Insulate the copper wires from the steel in the slots of a small 12 V generator's stator, where the winding may reach 155 °C. Each slot runs straight through a core 20 mm long; measured from the core's axis it begins at 42 mm, 3.33 mm wide behind a 2 mm mouth, and its sides spread at 5 degrees each to a round bottom of 2.7 mm radius centred at 54 mm. A wedge 2.8 mm wide later slides in just behind the mouth, between the insulation's two sides, and 360,000 pieces are needed a year.

Aramid paper stands 155 °C and folds without cracking, and a steel-rule die cuts it fast enough for 360,000 a year. The liner is one strip folded hot into a U that follows the slot's sides and round bottom, so a single bend makes it.

At 0.25 mm the paper is ample for 12 V and takes little room from the copper. It leaves 3.33 - 0.5 = 2.83 mm between the legs at the mouth end, just enough for the 2.8 mm wedge.

The legs run right up under the tooth tips, which overhang by 0.67 mm on each side. The cut edges are tucked in there, so wire being drawn in does not catch them. The liner is 24 mm long and stands 2 mm out at each end of the core, where the wires bend over the steel's edge.

The model, in CadQuery:

```python
"""Slot liner."""

import math
import cadquery as cq

BORE_D = 82
STACK = 20
SLOTS = 36
TOOTH_W = 4
TIP_H = 1
SLOT_R = 54
LINER_T, OVERHANG = 0.25, 2  # the liner's edges are tucked under the tooth tips
WEDGE_R = BORE_D / 2 + TIP_H
HALF_SLOT = math.radians(180 / SLOTS)
SLOT_ROUND = SLOT_R * math.sin(HALF_SLOT) - TOOTH_W / 2


def slot(start, inset=0):
    """A slot between parallel-sided teeth, along +x from start, less inset on its walls."""
    r = SLOT_ROUND - inset
    side_x, side_y = SLOT_R - r * math.sin(HALF_SLOT), r * math.cos(HALF_SLOT)
    half = side_y - (side_x - start) * math.tan(HALF_SLOT)
    return (
        cq.Workplane("XY")
        .moveTo(side_x, -side_y)
        .lineTo(start, -half)
        .lineTo(start, half)
        .lineTo(side_x, side_y)
        .threePointArc((SLOT_R + r, 0), (side_x, -side_y))
        .close()
    )


length = STACK + 2 * OVERHANG
liner = slot(WEDGE_R).extrude(length).cut(slot(BORE_D / 2, LINER_T).extrude(length))

result = liner
```
